- In a diffusion pump's jet stack, this piece leads oil vapour up to a ring-shaped jet and forms the jet's inner wall.
- Levels go up from the shoulder on the stage below.
- Stage below, of aluminium: a spigot of 110.9 mm diameter and 6 mm height rises from that shoulder.
- Stage above, also of aluminium: it rests on this piece at 89, in a register of 114.6 mm bore that reaches down to 86. From 86 to 70 its bore is 117.5 mm; this is the jet's throat, and it flares below.
- Vapour arrives inside and must enter the throat evenly all round. The throat needs 550 to 650 mm², and the way into it must be clearly wider.
- A tube of 60.3 mm passes up the middle.
- Load: up to 1,000 N along the axis, from a hand-tightened tie rod, a spring and the pieces above (estimate).
- Oil vapour at 230 °C, in vacuum.
- Yearly need: 300.

A stock tube of 114.3 mm with a 1.5 mm wall fits both registers, with 0.15 mm of play at the top and 0.2 at the foot. It also leaves a throat 1.6 mm wide: π × 1.6 × 115.9 = 583 mm². At 230 °C the aluminium stages outgrow the steel: the play at the foot falls to 0.06 mm, and the throat opens to 1.75 mm, or π × 1.75 × 116.3 = 639 mm², still within the need. All this holds for a tube that is true to size. Stock tube can be about 0.5 mm over or under, and would then jam in the upper register or spoil the throat, so it must be sized to between 114.25 and 114.55 mm outside, plating included. The foot fits by its inside, and a stock wall can be 0.1 mm too thick, which is more than the 0.06 mm of play left there when hot. So the lowest 7 mm must measure at least 111.2 mm inside, plating included, and be bored out where they are tighter. Mild steel is enough at this load and costs little; nickel plating keeps it from rusting when the pump stands open.

The tube is sawn to 89 mm. Its length sets the height of the stage above, so the ends are square.

Twenty holes of 8 mm, 9 mm below the top edge, let the vapour out. Together they have 1,005 mm², but the vapour leaves them through the gap round their rims, which is narrower: 20 × π × 8 × 1.75 = 880 mm² when hot. That is still 1.4 times the throat, so the throat meters the flow and not the holes. They open into the straight gap, and 6 mm of it remains below them, where the separate streams can merge.

Between the holes 10 mm of wall is left. The net section of 292 mm² carries 1,000 N at 3.4 MPa.

The model, in OpenSCAD:

```openscad
// Chimney. z = 0 is its top edge, the brief's level 89; its foot, the brief's level 0, is at z = -89.
// CHIMNEY_Z and THIRD_Z are the heights of the top edge and of the lower stage's spigot top, from the pump's inlet face.

$fn = 96;

TUBE_WALL = 1.5;
CHIMNEY_Z = -289;
THIRD_Z = -372;
CHIMNEY_D = 114.3;
CHIMNEY_SEAT = 6;
CHIMNEY_PORTS = 20;
CHIMNEY_PORT = 8;
CHIMNEY_PORT_Z = -9;
CHIMNEY_L = CHIMNEY_Z - THIRD_Z + CHIMNEY_SEAT;

eps = 0.01;

module tube(d, length, wall = TUBE_WALL) {
    translate([0, 0, -length])
        difference() {
            cylinder(d = d, h = length, $fn = 240);
            translate([0, 0, -eps])
                cylinder(r = d / 2 - wall, h = length + 2 * eps, $fn = 240);
        }
}

// Drills that run outward from the axis.
module radial(d, z, angles, start = 0) {
    for (a = angles)
        rotate([0, 0, a])
            translate([start, 0, z])
                rotate([0, 90, 0])
                    cylinder(d = d, h = 200);
}

function evenly(count) = [for (k = [0 : count - 1]) 360 * k / count];

difference() {
    tube(CHIMNEY_D, CHIMNEY_L);
    radial(CHIMNEY_PORT, CHIMNEY_PORT_Z, evenly(CHIMNEY_PORTS), start = CHIMNEY_D / 2 - 5);
}
```
